- Keeps the outer rings of two small ball bearings apart. They carry one of three timing cranks in a scroll vacuum pump.
- Datum: the face of the first bearing's outer ring that touches this part; the second ring starts 10 mm further on.
- Both rings are 19 mm across and slide into a 19 mm bore in an aluminium housing. A screwed cap presses ring, spacer and ring against the bore's end.
- Inside, an aluminium sleeve 11 mm across and 10 mm long turns with the crank and spaces the inner rings. Both spacings must stay equal, cold and warm.
- A vent channel opens into the side of the bore. Air trapped between the sealed bearings must escape through it, whichever way this part is turned.
- Surroundings: vacuum, sometimes damp gas, no oil or loose coating.
- Three per pump, 3,000 a year.

Length decides how this bearing pair runs: if the outer spacing is longer or shorter than the inner one, the balls first lose their play and are then loaded sideways. I turn the sleeve from 6061-T6 to the same 10 mm. Being aluminium like the inner sleeve, it grows by the same amount for each degree.

It is 18.8 mm outside, 0.2 mm under the bore, so it slides in freely and the bearings alone locate the crank. The 16 mm bore leaves a 1.4 mm wall to carry the cap's pressure from ring to ring. It also stays 2.5 mm clear of the turning sleeve.

One 2.5 mm hole through the wall, halfway along, lets out the air between the bearings. The narrow gap round the outside leads it to the vent channel from any angle, so nobody has to line up the hole at assembly. The surface is only tumbled; there is no coating to shed into the vacuum.

The part in CadQuery (millimetres):

```python
"""Bearing spacer."""

import cadquery as cq

PLAY = 0.2
CRANK_BEARING_OD = 19
CRANK_SPACER_L = 10
CRANK_RELIEF = 16
VENT_D = 5

spacer = (
    cq.Workplane("XY")
    .circle((CRANK_BEARING_OD - PLAY) / 2)
    .circle(CRANK_RELIEF / 2)
    .extrude(CRANK_SPACER_L)
)

vent = (
    cq.Workplane("YZ", origin=(0, 0, CRANK_SPACER_L / 2))
    .circle(VENT_D / 2 / 2)
    .extrude(-CRANK_BEARING_OD)
)

result = spacer.cut(vent)
```
